- Mounting plate of an outrigger, a closed sheet-metal box on the side of a machine's base that carries a caster and a levelling foot.
- Datum: the base side's outer face and the outrigger's middle, heights from the floor.
- Box: 196 wide inside; its roof's underside is at 178 and its lower edge at 80. A 6 mm floor plate, at 88 to 94 high, is welded to this part.
- Four M8 bolts, 16 long, come from inside the base through 7 mm of plate, at ±75 and at 107 and 155 high. The box leaves no access for nuts.
- Load: machine and product weigh 4.4 kN. On an uneven floor two of four outriggers carry it, 2.2 kN each. The wheel can stand 95 mm out from the side.
- Rolled about in a dry food plant
- 800 a year

The wheel pushes up 95 mm out from the side, so it tries to pry the plate's lower edge away: 2.2 kN x 95 mm = 209 N m. Taking only the 48 mm between the bolt rows as lever, the two lower bolts share 209 / 0.048 = 4.4 kN, or 2.2 kN each.

Nobody can hold a nut inside the closed box, so the plate itself is tapped. I make it 8 mm thick. The bolts have 9 mm left after the base's 7, and fill the whole thread.

It is laser-cut from stainless 304, which welds to the box's sheet, and then tapped M8 at four places. At 196 x 98 it fits between the box's cheeks and under its roof, so its edges can be welded all along.

A window of 115 x 52 with 10 mm corners is cut from the middle, 14.6 mm clear of the threads. It takes out 0.37 kg.

The part in build123d (millimetres):

```python
"""Outrigger back."""

from build123d import *

SIDE_T = 2
BASE_BOTTOM = 80
OUTRIGGER_L = 200
OUTRIGGER = [(0, 180), (45, 180), (100, 127), (100, BASE_BOTTOM)]  # out from the side, height
OUTRIGGER_BACK_T = 8
OUTRIGGER_WINDOW = (115, 52)
OUTRIGGER_BOLTS = [(x, z) for x in (-75, 75) for z in (107, 155)]
OUTRIGGER_IN = OUTRIGGER_L - 2 * SIDE_T

with BuildPart() as back:
    with BuildSketch(Plane.XZ):
        with Locations((0, BASE_BOTTOM)):
            Rectangle(OUTRIGGER_IN, OUTRIGGER[0][1] - SIDE_T - BASE_BOTTOM, align=(Align.CENTER, Align.MIN))
        with Locations(*OUTRIGGER_BOLTS):
            Circle(8 / 2, mode=Mode.SUBTRACT)
        with Locations((0, sum(z for _, z in OUTRIGGER_BOLTS) / len(OUTRIGGER_BOLTS))):
            RectangleRounded(*OUTRIGGER_WINDOW, 10, mode=Mode.SUBTRACT)
    extrude(amount=-OUTRIGGER_BACK_T)

result = back.part
```
